Inside a robot's screen head, one piece must tie the tilt shaft to the shells and electronics. Datum: tilt axis and centre plane; x across, z up.

- Shaft: turns in the neck's bearings, 12 mm, with two flats 8 mm apart from x ±55 to ±56.8 and an M4 thread in each end. The finished head front is pushed onto it from ahead.
- Front shell: screw bosses for 2.9 mm tapping screws, 72 mm ahead of the axis, at x ±42, z ±78.
- Rear shell: M4 screws from behind, at x ±69, z ±20, meeting the piece 45 mm behind the axis.
- Computer: 96 × 72 mm board behind the screen, centred on the axis height, M3 holes 5 mm in from its corners.
- Display lead: comes through at x 0, z 55.

The neck and its gears fill the middle out to x 48; from z -50 down, the neck's cover reaches x ±61 and 29 mm ahead of and behind the axis. The head tilts 26° up and 11° down. The drive gives 4 N m, and people push the head sideways with 60 N. We build 200 a year.

The neck stands in the middle of the head, so the bracket goes round it: a front web, two arms reaching back past the shaft and a flange turned outward on each. It is one piece of 2 mm aluminium 5052, laser-cut and bent, which keeps the moving head light.

The arms stand 110 mm apart inside and clear the gears by 7 mm. With the head tilted 26° up, their lower rear corners come 46.7 mm below the axis, 3 mm above the top of the neck's cover. Each has an 8.15 mm slot, open to the back, so the head slides onto the shaft's flats from ahead. The shaft ends 0.2 mm inside the arm's outer face, so a washer and an M4 screw clamp the arm. With 2 N m per arm, the pressure at the flat's ends is 6 × 2,000 / (1.8 × 8.9²) = 84 MPa.

The web is 170 mm high to reach the shell's bosses. It carries standoffs for the computer and a 24 mm hole for the display's lead. Nuts pressed into the flanges take the rear shell's screws. A 60 N push bends the arms at the web with 30 × 72 / 40 = 54 MPa.

CAD program (CadQuery, mm):

```python
"""Head bracket. The tilt axis lies at y = -45, z = 1070; the front is -y."""

import cadquery as cq

NECK_Y = -45
TILT_Z = 1070
FACE_Y = -130
CLEAR = {3: 3.4, 4: 4.5, 5: 5.5, 6: 6.6}
STANDOFF_HOLE, NUT_HOLE = 4.2, 5.4  # M3 clinch standoff or nut, M4 clinch nut
BRACKET_T = 2
TILT_BEARING = (12, 24, 6)
TILT_SHAFT_X = 55
TILT_FLATS = 8
WEB_Y = FACE_Y + 13
HEAD_BOARD, HEAD_FLANGE_Y = (96, 72), 0
SIDES = (-1, 1)


def both(*points):
    """Each point and its twin on the other side of x = 0."""
    return [(side * p[0], *p[1:]) for p in points for side in SIDES]


def four(x, y):
    return both((x, -y), (x, y))


def front_plane(y):
    """Sketch x is x, sketch y is z, and the normal points to the front."""
    return cq.Workplane("XZ", origin=(0, y, 0))


def shifted(points, dx, dy):
    return [(x + dx, y + dy) for x, y in points]


def corners(size, edge=5):
    """The four screw holes of a board."""
    return four(size[0] / 2 - edge, size[1] / 2 - edge)


WEB_SCREWS = shifted(four(42, 78), 0, TILT_Z)  # x and z, as are the next ones
WELL_SCREWS = shifted(four(TILT_SHAFT_X + 14, 20), 0, TILT_Z)


def back_plane(y):
    """A face that looks back; its x is the product's -x."""
    return cq.Workplane(cq.Plane((0, y, 0), (-1, 0, 0), (0, 1, 0)))


DISPLAY_LEAD_Z = TILT_Z + 55

t = BRACKET_T
x = TILT_SHAFT_X + t / 2
right = [
    (x - t / 2, WEB_Y + t),
    (x - t / 2, HEAD_FLANGE_Y),
    (x + 21, HEAD_FLANGE_Y),
    (x + 21, HEAD_FLANGE_Y - t),
    (x + t / 2, HEAD_FLANGE_Y - t),
    (x + t / 2, WEB_Y),
]

# the folded sheet, bent at an inside radius of t
bracket = (
    cq.Workplane("XY", origin=(0, 0, TILT_Z))
    .polyline(right + [(-a, b) for a, b in right[::-1]])
    .close()
    .extrude(30, both=True)
    .edges("|Z and (not (<X or >X or <Y or >Y))")
    .fillet(t)
    .edges("|Z and (<Y or >Y) and (not (<X or >X))")
    .fillet(2 * t)
)

web = (
    cq.Workplane("XY")
    .box(2 * (x - 1.5 * t - 1), t, 170)
    .edges("|Y")
    .fillet(6)
    .translate((0, WEB_Y + t / 2, TILT_Z))
)
bracket = bracket.union(web)

# the slots that take the tilt shaft's flats
flats_slot = (
    cq.Workplane("XY")
    .box(200, 100, TILT_FLATS + 0.15)
    .edges("|X")
    .fillet(1)
    .translate((0, NECK_Y + 50 - TILT_BEARING[0] / 2, TILT_Z))
)
entry_slot = (
    cq.Workplane("XY")
    .box(200, 100, 16)
    .edges("|X")
    .fillet(4)
    .translate((0, NECK_Y + 65, TILT_Z))
)
bracket = bracket.cut(flats_slot).cut(entry_slot)

bracket = (
    bracket.copyWorkplane(front_plane(WEB_Y))
    .pushPoints(WEB_SCREWS)
    .hole(CLEAR[3], t)
    .copyWorkplane(front_plane(WEB_Y))
    .pushPoints(shifted(corners(HEAD_BOARD), 0, TILT_Z))
    .hole(STANDOFF_HOLE, t)
    .copyWorkplane(back_plane(HEAD_FLANGE_Y))
    .pushPoints(WELL_SCREWS)
    .hole(NUT_HOLE, t)
    .copyWorkplane(front_plane(WEB_Y))
    .pushPoints([(0, DISPLAY_LEAD_Z)])
    .hole(24, t)  # for the display's lead
)

result = bracket
```
